A folding ladder's end section has two side members, joined by three rungs. This is one of them.

Datum: the middle rung's axis; x runs toward the hinge, y through the depth, z across the thickness.

- Rungs: 28 mm square with 6 mm corners, at x = −280, 0 and 280. They are expanded in place and must not turn.
- Hinge shank: 56.5 x 21.6 mm, pushed in as far as x = 298. Four 6 mm rivets along z, at x = 308 and 347, y = ±19. The member must end before x = 360.
- Base bar: 50 mm along x, 25 mm along y, centred at x = −446, entering from the end, with 2 mm left round it for a plastic lining. An M6 bolt crosses it along y.
- The profile also serves the middle sections, where one member bears 350 N m about z.
- Mass 0.7 kg or less; outdoor use.
- Holes can't be punched from inside.
- 120,000 a year.

Bending and mass together point to a thin-walled aluminium extrusion. I choose 6061-T6, 60 x 25 mm with 1.5 mm walls. The cavity of 57 x 22 mm takes the hinge shank with 0.2 to 0.25 mm a side. Through the rivet holes the modulus is about 3,100 mm³, so 350 N m gives 113 MPa against a yield of 240.

The length is sawn to 815 mm, from x = −457 to 358. Rung holes are 28.4 mm square with 6.2 mm corners. They are routed, and round corners suit the cutter. The rivet holes are 6.1 mm and stay 6 mm clear of the narrow walls.

At the foot a slot 29 mm wide and 38 mm deep takes the bar and its lining. Its inner corners have 5 mm radii. That leaves a prong on each side of the bar, and a 6.6 mm hole through both takes the bolt. A low ridge runs along each edge of the wide faces.

The part in CadQuery (millimetres):

```python
"""End stile."""

import cadquery as cq

PITCH = 280
RUNGS_AT = (-PITCH, 0, PITCH)
STILE_D, STILE_W, STILE_R = 60, 25, 3
WALL = 1.5
RIDGE_Y, RIDGE_R, RIDGE_H = 26, 0.9, 0.5  # along both edges of each wide face
PIVOT_X, PIVOT_Y = 1.5 * PITCH, 36  # from the middle of a section
STILE_GAP = 62  # from the pivot to the stile's end
STILE_TOP, STILE_FOOT = PIVOT_X - STILE_GAP, -457
RUNG = 28
RUNG_R = 6
RUNG_HOLE, RUNG_HOLE_R = RUNG + 0.4, RUNG_R + 0.2
BAR_H = 50
BAR_D = 25
BAR_X = -446
LINER = 2  # of the insert, between bar and stile
SLOT_W, SLOT_X, SLOT_R = BAR_D + 2 * LINER, BAR_X + BAR_H / 2 + LINER, 5
BOLT_HOLE = 6.6
RIVET_HOLE = 6.1
RIVETS = [(x, -PIVOT_Y + y) for x in (73, 112) for y in (-19, 19)]


def stile(start, ends):
    length = STILE_TOP - start
    plane = cq.Workplane("YZ", origin=(start, 0, 0))
    outside = plane.rect(STILE_D, STILE_W).extrude(length).edges("|X").fillet(STILE_R)
    ridges = (
        plane.rarray(2 * RIDGE_Y, STILE_W + 2 * (RIDGE_H - RIDGE_R), 2, 2)
        .circle(RIDGE_R)
        .extrude(length)
    )
    inside = (
        plane.rect(STILE_D - 2 * WALL, STILE_W - 2 * WALL)
        .extrude(length)
        .edges("|X")
        .fillet(STILE_R - WALL)
    )
    rung_holes = (
        cq.Workplane("XY")
        .pushPoints([(x, 0) for x in RUNGS_AT])
        .rect(RUNG_HOLE, RUNG_HOLE)
        .extrude(STILE_W, both=True)
        .edges("|Z")
        .fillet(RUNG_HOLE_R)
    )
    rivets = (
        cq.Workplane("XY")
        .pushPoints(rivet_holes(ends))
        .circle(RIVET_HOLE / 2)
        .extrude(STILE_W, both=True)
    )
    return outside.union(ridges).cut(inside).cut(rung_holes).cut(rivets)


def rivet_holes(ends):
    return [(end * (PIVOT_X - x), y + PIVOT_Y) for end in ends for x, y in RIVETS]


slot = (
    cq.Workplane("XY", origin=(STILE_FOOT, 0, 0))
    .rect(2 * (SLOT_X - STILE_FOOT), SLOT_W)
    .extrude(STILE_W, both=True)
    .edges("|Z")
    .fillet(SLOT_R)
)
bolt_hole = (
    cq.Workplane("XZ", origin=(BAR_X, 0, 0))
    .circle(BOLT_HOLE / 2)
    .extrude(STILE_D, both=True)
)

result = stile(STILE_FOOT, (1,)).cut(slot).cut(bolt_hole)
```
